An artificial leg needs a shank between the knee unit and the ankle joint. It also serves as the spring body of a load sensor. Heights are from its lower end.
- Lower end: bonded into a socket of 34.1 mm bore, 34 mm deep, whose ledge has a 30 mm hole.
- Upper end: held in a split clamp of 34.05 mm bore over the top 42 mm. The clamp's stop lies 140 mm up.
- Bending moment 184 N m along the whole length, with 1,471 N of thrust, at every step.
- Two strain gauges, 9 x 14 mm, are bonded inside at the front and rear, from 37 to 51 mm up. Their lead and its M5 plug pass out at the top.
- The fitter has to read the shank's turn against ticks on the front of the clamp's lower edge.
- 3,000 a year, in lengths to suit the wearer.

Both neighbours take a 34 mm round and the length varies by wearer, so drawn tube sawn to length suits best. Stock tube can run about 0.1 mm over, and the clamp leaves only 0.05 mm, so it is drawn slightly oversize and centreless ground to 34 mm, +0/-0.04, before it is sawn. The wall is my choice. At 2.5 mm the section modulus is 1,816 mm³, and 184 N m gives 101 MPa, with 6 MPa more from thrust. 7075-T6 carries that with a wide margin on yield. It comes at every step, so fatigue decides: a swing from 0 to 107 MPa is 54 MPa either side of a mean of 54, and with about 160 MPa of fatigue strength and 570 MPa of tensile strength, 54 / 160 + 54 / 570 = 0.43, a factor of 2.3. That is for smooth tube. At the clamp's edge, where the tube frets and the engraved line ends, the fatigue strength can halve: 54 / 80 + 54 / 570 = 0.77, a factor of only 1.3. So a tube in its clamp has to pass the cyclic test of ISO 10328 before this wall is settled.

On the inner wall, where the gauges sit, that is 101 x 14.5 / 17 = 86 MPa, or a strain of 0.12 %, a clear signal. The 29 mm bore leaves room to bond them and to pass the plug, and the wall still stands on the socket's ledge.

A line 1 mm wide and 0.25 mm deep is engraved at the front, from 81.5 to 98.5 mm up. Its upper end just enters the clamp, so it meets the ticks there.

The model, in build123d:

```python
"""Pylon tube."""

from build123d import *

KNEE_HEIGHT = 495
ANKLE_HEIGHT = 100  # centre of the ankle joint, above the floor
FRAME_BOTTOM = -208
TUBE_D, TUBE_WALL = 34, 2.5  # modular prosthetic tube, 34 mm
COLLAR_LENGTH = 48
COLLAR_STOP = -6
MARK_WIDTH = 1
MARK_DEPTH = 0.25
MARK_LENGTH = 8
SENSOR_END_SEAT = 41
TUBE_LENGTH = KNEE_HEIGHT + FRAME_BOTTOM + COLLAR_STOP - ANKLE_HEIGHT - SENSOR_END_SEAT
TUBE_MARK = TUBE_LENGTH - COLLAR_LENGTH - COLLAR_STOP - MARK_LENGTH  # the middle of its front line
UP = (Align.CENTER, Align.CENTER, Align.MIN)


def front_mark(x, y, z):
    """An upright line that is engraved at a point of the front."""
    with BuildSketch(Plane.YZ.offset(x + MARK_DEPTH)) as line, Locations((y, z)):
        SlotCenterToCenter(2 * MARK_LENGTH, MARK_WIDTH, rotation=90)
    extrude(line.sketch, -1, mode=Mode.SUBTRACT)


with BuildPart() as tube:
    Cylinder(TUBE_D / 2, TUBE_LENGTH, align=UP)
    Hole(TUBE_D / 2 - TUBE_WALL)
    front_mark(-TUBE_D / 2, 0, TUBE_MARK)

result = tube.part
```
